This middle section of a steering servo's housing carries motor, angle sensor, gears and circuit board. Datum: z from the bottom, x from the middle, mm.

- Covers: 28.2 × 14, at z 8.6 and 17.6; upper opening 26.6 × 12.4.
- Motor, x −6.2, face up at z 16.1: 12 round, 10 over flats facing x, front boss 4.0 × 0.5; pinion 2.92 across, up to z 18.2.
- Sensor, x 7.2, face at z 16.1: 9 square, bush 2.6 × 1.2, shaft 2.0.
- Steel gear pins: 1.0 at x −0.2, foot z 14.4, carrying the pinion's wheel, 10.16 across, z 17.1 to 17.9; 0.8 at x −6.2, foot z 19.1, inside a gear's 5.3 hollow.
- Output gear: 3.65 bore at x 7.2, from z 19.4; 60 N sideways at z 20.4.
- Circuit board: top z 4.2, held down at 1.1 edge notches, x 1.5 and 9.4, y ±5.8.
- Four 1.4 screws at 25.2 × 11.
- 300,000 a year.

Motor and sensor come from below and gears from above, so a 0.8 mm deck at z 16.1 to 16.9 divides the section. It is injection moulded in PBT-GF30, which is stiff and takes up little moisture, so the axes keep their distances.

The short pin shares the motor's axis. A 5.0 mm hood therefore covers the pinion and holds the pin above it. It is cut away toward the first wheel, which clears it by 0.22 mm. Both pin seats are 0.01 mm tight.

The output gear runs on a 3.6 mm boss, and the sensor's bush is centred in the same boss. Even without its three gussets, 60 N × 3.5 mm on 3.6 mm³ at the deck gives 58 MPa.

A partition and two ribs bear on the motor's flats, six ribs keep the sensor from turning, and four posts with pegs hold the board down. A 1.5 mm high lip locates the upper cover with 0.06 mm a side.

The model, in FreeCAD:

```python
"""Middle case."""

import FreeCAD as App
import Part
from FreeCAD import Vector
from math import radians, tan

CASE_L, CASE_W, CASE_R = 28.2, 14.0, 0.7
LOWER_SEAM = 8.6
UPPER_SEAM = 17.6
SEAM_BREAK = 0.08
DRAFT = 0.5
WALL, RIB, ROOM_R, FLOOR_R = 0.8, 0.8, 0.4, 0.25
ROOM_L, ROOM_W = CASE_L - 2 * WALL, CASE_W - 2 * WALL
RUN = 0.12
PIN_PRESS, SNUG = 0.01, 0.02  # the pins are tight in their seats; the pilots of motor and sensor are snug in theirs
FLOAT = 0.1  # room behind a part that must not hold a seam open
END_FLOAT, GAP = 0.15, 0.3  # whole end float on each axis, and room between wheels that pass: 0.12 of it is left at the worst
LEAD_IN = 0.3
LIP_T, LIP_H, LIP_SIDE, LIP_END = 0.35, 0.7, 21.0, 6.8  # locating lips of the lower seam
UPPER_LIP_H = 1.5  # it lines the gear cover up before the pins reach their seats
SCREW_INSET = 1.5
SCREW_DX, SCREW_DY = CASE_L - 2 * SCREW_INSET, CASE_W - 2 * SCREW_INSET
CLEAR_D = 1.5
CORNER_R = 1.55
CORNER = SCREW_INSET + CORNER_R
STAGES = [(0.3, 7, 33, 0.8), (0.3, 9, 31, 0.9), (0.35, 8, 26, 1.8), (0.45, 8, 25, 3.3)]
INNER_CENTRES, OUTPUT_CENTRES = 6.0, 7.4  # the first three stages, and the last
FACES = [stage[3] for stage in STAGES]
OUTPUT_X = 7.2
CENTRE_X = OUTPUT_X - OUTPUT_CENTRES
MOTOR_X = CENTRE_X - INNER_CENTRES
DECK_Z, DECK_TOP, GEAR1_Z = 16.1, 16.9, 17.1
GEAR2_Z = GEAR1_Z + FACES[0] + GAP
OUTPUT_Z = GEAR2_Z + FACES[1] + GAP
STACK_FLOAT = END_FLOAT / 3
CENTRE_PIN_D = 1.0
CENTRE_PIN_Z = 14.4
SHORT_PIN_D = 0.8
SHORT_PIN_Z = 19.1
SEAT_D = 2.6
HOOD_D, HOOD_BORE, HOOD_NOSE_D, HOOD_RELIEF_D = 5.0, 3.3, 2.2, 10.6  # over the motor pinion
HOOD_ROOF, HOOD_TOP, HOOD_THRUST = 18.5, 20.8, 21.0
BOSS_D, BOSS_TOP = 3.6, 21.4  # lower bearing
GUSSET_TOP, GUSSET_FLAT, GUSSET_FOOT, GUSSET_REACH = 19.0, 2.2, 17.6, 5.5
MOTOR_FLATS = 10.0
MOTOR_BOSS_D = 4.0
MOTOR_RIB_Y, MOTOR_RIB_H, PARTITION_T = 2.0, 6.5, 1.0
POT_W = 9.0
POT_PILOT_D, POT_PILOT_H = 2.6, 1.2  # its bush centres it in the boss on which the output gear runs
POT_SHAFT_D = 2.0
POT_RIB_Y, POT_RIB_H = 1.8, 2.9
BOARD_T = 0.8
BOARD_X = 6.4
BOARD_Z = 3.4
POST_XS, POST_Y, POST_W, PEG_Y, PEG_D = (-4.9, 3.0), 4.7, 1.1, 5.7, 0.7


def block(length, width, height, x, y, z):
    """A box that stands on z, centred on x and y."""
    return Part.makeBox(length, width, height, Vector(x - length / 2, y - width / 2, z))


def drafted_block(length, width, height, x, y, z):
    """A box that narrows by the draft from its root on z; with a negative height it hangs down."""
    h = abs(height)
    inset = h * tan(radians(DRAFT))
    a, b = length / 2, width / 2
    wedge = Part.makeWedge(-a, 0, -b, -b + inset, -a + inset, a, h, b, b - inset, a - inset)
    wedge.rotate(Vector(0, 0, 0), Vector(1, 0, 0), 90 if height > 0 else -90)
    wedge.translate(Vector(x, y, z))
    return wedge


def rounded_wire(length, width, radius, x, y, z):
    """Outline of a rounded rectangle, centred on x and y."""
    a, b = length / 2 - radius, width / 2 - radius
    arcs = []
    for i, (dx, dy) in enumerate([(a, b), (-a, b), (-a, -b), (a, -b)]):
        arcs.append(Part.makeCircle(radius, Vector(x + dx, y + dy, z), Vector(0, 0, 1), 90 * i, 90 * i + 90))
    edges = []
    for i, arc in enumerate(arcs):
        following = arcs[(i + 1) % 4]
        edges += [arc, Part.makeLine(arc.Vertexes[-1].Point, following.Vertexes[0].Point)]
    return Part.Wire(edges)


def drafted_rounded_block(length, width, radius, height, x, y, z):
    """A rounded block that narrows by the draft from its root on z; with a negative height it hangs down."""
    inset = abs(height) * tan(radians(DRAFT))
    root = rounded_wire(length, width, radius, x, y, z)
    tip = rounded_wire(length - 2 * inset, width - 2 * inset, radius - inset, x, y, z + height)
    return Part.makeLoft([root, tip], True, True)


def corner_bosses(root, height):
    """The four corner bosses, each round about its screw and run out into both walls."""
    return [
        drafted_rounded_block(2 * CORNER, 2 * CORNER, CORNER_R, -height, x, y, root)
        for x in (-CASE_L / 2, CASE_L / 2)
        for y in (-CASE_W / 2, CASE_W / 2)
    ]


def lips():
    """The lower seam's lips, which the room leaves on the inner half of both sides and of the motor end."""
    z = LOWER_SEAM - LIP_H
    sides = block(LIP_SIDE, ROOM_W + 2 * LIP_T, LIP_H, 0, 0, z)
    end = block(2 * LIP_T, LIP_END, LIP_H, -ROOM_L / 2, 0, z)
    return [sides, end]


def seat(diameter, depth):
    """A bore with its lead-in: mouth on z = 0, floor below."""
    bore = Part.makeCylinder(diameter / 2, depth - LEAD_IN, Vector(0, 0, -depth))
    mouth = Part.makeCone(diameter / 2, diameter / 2 + LEAD_IN, LEAD_IN, Vector(0, 0, -LEAD_IN))
    return bore.fuse(mouth)


def screw_hole(length, x, y, z):
    """A clearance hole that narrows by the draft from its mouth on z."""
    return Part.makeCone(CLEAR_D / 2 + length * tan(radians(DRAFT)), CLEAR_D / 2, length, Vector(x, y, z))


def hanging_posts():
    """They reach from the deck to the board; below the lips they stand clear of the bottom cover's walls"""
    tip = BOARD_Z + BOARD_T
    posts = Part.makeCompound([
        drafted_block(POST_W, ROOM_W - 2 * POST_Y, tip - DECK_Z, BOARD_X + x, y, DECK_Z)
        for x in POST_XS
        for y in (-ROOM_W / 2, ROOM_W / 2)
    ])
    posts = posts.common(block(CASE_L, ROOM_W + 2 * LIP_T, DECK_Z, 0, 0, 0))
    for y in (-CASE_W / 2, CASE_W / 2):
        posts = posts.cut(drafted_block(CASE_L, 2 * (WALL + FLOAT), LOWER_SEAM - LIP_H - tip, 0, y, tip))
    return posts.removeSplitter()


def middle_room():
    """The chamber under the deck, with the pockets of motor and potentiometer"""
    depth = DECK_Z - LOWER_SEAM + LIP_H
    room = drafted_block(ROOM_L, ROOM_W, depth, 0, 0, DECK_Z - depth)
    for boss in corner_bosses(DECK_Z, depth):
        room = room.cut(boss)
    room = room.cut(hanging_posts())
    # A partition and two ribs bear on the motor's flats
    flat = (MOTOR_FLATS + RUN) / 2
    room = room.cut(drafted_block(PARTITION_T, CASE_W, -MOTOR_RIB_H, MOTOR_X + flat + PARTITION_T / 2, 0, DECK_Z))
    for y in (-MOTOR_RIB_Y, MOTOR_RIB_Y):
        room = room.cut(drafted_block(3, WALL, -MOTOR_RIB_H, MOTOR_X - flat - 3 / 2, y, DECK_Z))
    # Six ribs keep the potentiometer from turning and take its glue in shear; the centre pin is seated between two of them
    grip = (POT_W + RUN) / 2
    rib_z = DECK_Z - POT_RIB_H
    inner = OUTPUT_CENTRES - grip + 0.5
    for y in (-POT_RIB_Y, POT_RIB_Y):
        room = room.cut(block(2, RIB, POT_RIB_H, OUTPUT_X + grip + 1, y, rib_z))
        room = room.cut(block(inner, RIB, POT_RIB_H, OUTPUT_X - grip - inner / 2, y, rib_z))
    for y in (-ROOM_W / 2, ROOM_W / 2):
        room = room.cut(block(RIB, ROOM_W - 2 * grip, POT_RIB_H, OUTPUT_X, y, rib_z))
    room = room.cut(block(2, 2 * POT_RIB_Y, DECK_Z - CENTRE_PIN_Z + RIB, CENTRE_X + 0.4, 0, CENTRE_PIN_Z - RIB))
    room = room.removeSplitter()
    # Bosses, posts and ribs are rounded into the walls, and all of them into the deck
    upright = [e for e in room.Edges if abs(e.tangentAt(e.FirstParameter).z) > 0.9]
    room = room.makeFillet(ROOM_R, [
        e for e in upright
        if min(ROOM_L / 2 - abs(e.CenterOfMass.x), ROOM_W / 2 - abs(e.CenterOfMass.y)) < FLOAT
    ])
    return room.makeFillet(FLOOR_R, [e for e in room.Edges if e.CenterOfMass.z > DECK_Z - 0.001])


def deck_well():
    """The room above the gear deck, inside the upper lip"""
    height = UPPER_SEAM + UPPER_LIP_H - DECK_TOP
    well = block(ROOM_L - 2 * RIB, ROOM_W - 2 * RIB, height, 0, 0, DECK_TOP)
    for x in (-SCREW_DX / 2, SCREW_DX / 2):
        for y in (-SCREW_DY / 2, SCREW_DY / 2):
            well = well.cut(Part.makeCylinder(CORNER_R, height, Vector(x, y, DECK_TOP)))
    return well.makeFillet(FLOOR_R, [e for e in well.Edges if e.CenterOfMass.z < DECK_TOP + 0.001])


case = drafted_rounded_block(CASE_L, CASE_W, CASE_R, UPPER_SEAM - LOWER_SEAM, 0, 0, LOWER_SEAM)
case = case.makeChamfer(SEAM_BREAK, [e for e in case.Edges if e.CenterOfMass.z > UPPER_SEAM - 0.001])
case = case.multiFuse(lips()).removeSplitter()
case = case.cut(middle_room())
# Posts that hold the board down; their tips enter its notches
case = case.fuse(hanging_posts()).removeSplitter()
peg_h = BOARD_T - 0.1
for x in POST_XS:
    for y in (-PEG_Y, PEG_Y):
        peg = Part.makeCone(PEG_D / 2 - 0.08, PEG_D / 2, peg_h, Vector(BOARD_X + x, y, BOARD_Z + BOARD_T - peg_h))
        case = case.fuse(peg)

# Gear deck, sunk inside a lip that locates the gear cover
lip_l, lip_w = ROOM_L - RUN, ROOM_W - RUN
notch = 2 * CORNER + 2 * RUN
upper_lip = drafted_block(lip_l, CASE_W - notch, UPPER_LIP_H, 0, 0, UPPER_SEAM)
upper_lip = upper_lip.fuse(drafted_block(CASE_L - notch, lip_w, UPPER_LIP_H, 0, 0, UPPER_SEAM)).removeSplitter()
upper_lip = upper_lip.makeChamfer(
    LEAD_IN, [e for e in upper_lip.Edges if e.CenterOfMass.z > UPPER_SEAM + UPPER_LIP_H - 0.001]
)
case = case.fuse(upper_lip).removeSplitter()
case = case.cut(deck_well())
for x in (-SCREW_DX / 2, SCREW_DX / 2):
    for y in (-SCREW_DY / 2, SCREW_DY / 2):
        case = case.cut(screw_hole(UPPER_SEAM - LOWER_SEAM, x, y, LOWER_SEAM))

# Hood over the motor pinion: it seats the short pin, and is open toward gear 1
hood_h = HOOD_TOP - DECK_TOP
inset = hood_h * tan(radians(DRAFT))
hood = Part.makeCone(HOOD_D / 2, HOOD_D / 2 - inset, hood_h, Vector(MOTOR_X, 0, DECK_TOP))
hood = hood.cut(Part.makeCone(HOOD_RELIEF_D / 2, HOOD_RELIEF_D / 2 + inset, hood_h, Vector(CENTRE_X, 0, DECK_TOP)))
case = case.fuse(hood)
case = case.fuse(Part.makeCylinder(HOOD_NOSE_D / 2, HOOD_THRUST - HOOD_ROOF, Vector(MOTOR_X, 0, HOOD_ROOF)))
case = case.removeSplitter()
case = case.cut(Part.makeCylinder(HOOD_BORE / 2, HOOD_ROOF - DECK_Z, Vector(MOTOR_X, 0, DECK_Z)))
case = case.cut(Part.makeCylinder((MOTOR_BOSS_D + SNUG) / 2, DECK_TOP - DECK_Z, Vector(MOTOR_X, 0, DECK_Z)))
short_seat = seat(SHORT_PIN_D - PIN_PRESS, HOOD_THRUST - SHORT_PIN_Z)
case = case.cut(short_seat.translated(Vector(MOTOR_X, 0, HOOD_THRUST)))

# Seat of the centre pin, with a thrust face for gear 1
thrust_z = GEAR1_Z - STACK_FLOAT
case = case.fuse(Part.makeCylinder(SEAT_D / 2, RIB, Vector(CENTRE_X, 0, thrust_z - RIB))).removeSplitter()
centre_seat = seat(CENTRE_PIN_D - PIN_PRESS, thrust_z - CENTRE_PIN_Z)
case = case.cut(centre_seat.translated(Vector(CENTRE_X, 0, thrust_z)))

# Boss round the potentiometer's shaft, on which the output gear runs, with three gussets
boss = Part.makeCone(BOSS_D / 2 + 0.04, BOSS_D / 2, OUTPUT_Z - DECK_TOP, Vector(OUTPUT_X, 0, DECK_TOP))
boss = boss.multiFuse([
    Part.makeCylinder(BOSS_D / 2, BOSS_TOP - LEAD_IN - OUTPUT_Z, Vector(OUTPUT_X, 0, OUTPUT_Z)),
    Part.makeCone(BOSS_D / 2, BOSS_D / 2 - LEAD_IN, LEAD_IN, Vector(OUTPUT_X, 0, BOSS_TOP - LEAD_IN)),
])
case = case.fuse(boss)
profile = [
    (0, DECK_TOP), (GUSSET_REACH, DECK_TOP), (GUSSET_REACH, GUSSET_FOOT),
    (GUSSET_FLAT, GUSSET_TOP), (0, GUSSET_TOP), (0, DECK_TOP),
]
for angle in (-90, 0, 90):
    outline = Part.makePolygon([Vector(x, -RIB / 2, z) for x, z in profile])
    gusset = Part.Face(outline).extrude(Vector(0, RIB, 0))
    gusset.rotate(Vector(0, 0, 0), Vector(0, 0, 1), angle)
    gusset.translate(Vector(OUTPUT_X, 0, 0))
    case = case.fuse(gusset)
case = case.removeSplitter()
case = case.cut(
    Part.makeCone(POT_SHAFT_D / 2 + 0.15, POT_SHAFT_D / 2 + 0.1, BOSS_TOP - DECK_Z, Vector(OUTPUT_X, 0, DECK_Z))
)
pilot_seat = seat(POT_PILOT_D + SNUG, POT_PILOT_H + FLOAT)
pilot_seat.rotate(Vector(0, 0, 0), Vector(1, 0, 0), 180)
pilot_seat.translate(Vector(OUTPUT_X, 0, DECK_Z))
case = case.cut(pilot_seat)

result = case.removeSplitter()
Part.show(result)
```
